On the left side of a clinic cart's ABS shell, technicians need a way in to the electronics a few times a year; 300 carts are built yearly. Seen from inside the cart, the opening follows a line with corners, from its lower left, at (0, 0), (334, 0), (384, 54), (462, 112), (462, 320), (359, 419) and (0, 419) mm, all rounded to 36 mm, and lies 0.5 mm outside that line.

A frame behind it, 4 mm below the shell's outer face, has M4 threads at (22, 202), (174, 405), (174, 14) and (440, 217). The cover must lie flush, come off completely so that wide shelves can be drawn out, and survive daily disinfectant.

A hinge would leave the cover hanging in the way of the shelves, so this is a loose flat panel on four screws. It is cut from 4 mm ABS sheet, which makes it flush with the shell and lets it grow with warmth at the same rate.

It follows the given line exactly, leaving an even 0.5 mm gap. A router cuts the outline, so the shape needs no mould. A laser would melt the edge of ABS and give off poisonous fumes.

The four holes are drilled 4.5 mm and countersunk to 9.2 mm from the outside, so flat-head M4 screws finish just below the surface and a cloth doesn't catch. The cone is 2.3 mm deep and leaves 1.7 mm of straight hole under it. The panel is painted like the shell.

The model, in CadQuery:

```python
"""Service door, seen from inside the cart. The brief's (0, 0) lies at (-54, 298) here; z = 0 is the outer face, and z runs inward."""

import cadquery as cq

COVER_WALL = 4
DOOR_CORNERS = [(-54, 298), (280, 298), (330, 352), (408, 410), (408, 618), (305, 717), (-54, 717)]
DOOR_R = 36

CLEAR = {3: 3.4, 4: 4.5, 5: 5.5, 6: 6.6, 8: 9}
FLAT_HEAD = {3: 6.72, 4: 8.96, 5: 11.2}


def countersunk(body, points, m, sunk):
    """Clearance holes for ISO 10642 screws, from the workplane down."""
    return body.pushPoints(points).cskHole(CLEAR[m], FLAT_HEAD[m] + 2 * sunk, 90)


DOOR_HOLES = [(-32, 500), (120, 703), (120, 312), (386, 515)]


def make_door():
    return (
        cq.Workplane("XY")
        .polyline(DOOR_CORNERS)
        .close()
        .extrude(COVER_WALL)
        .edges("|Z")
        .fillet(DOOR_R)
    )


# The outer face looks along -z, so its local y runs along -y
outer_face = make_door().faces("<Z").workplane(origin=(0, 0, 0))
door = countersunk(outer_face, [(x, -y) for x, y in DOOR_HOLES], 4, 0.1)

result = door
```
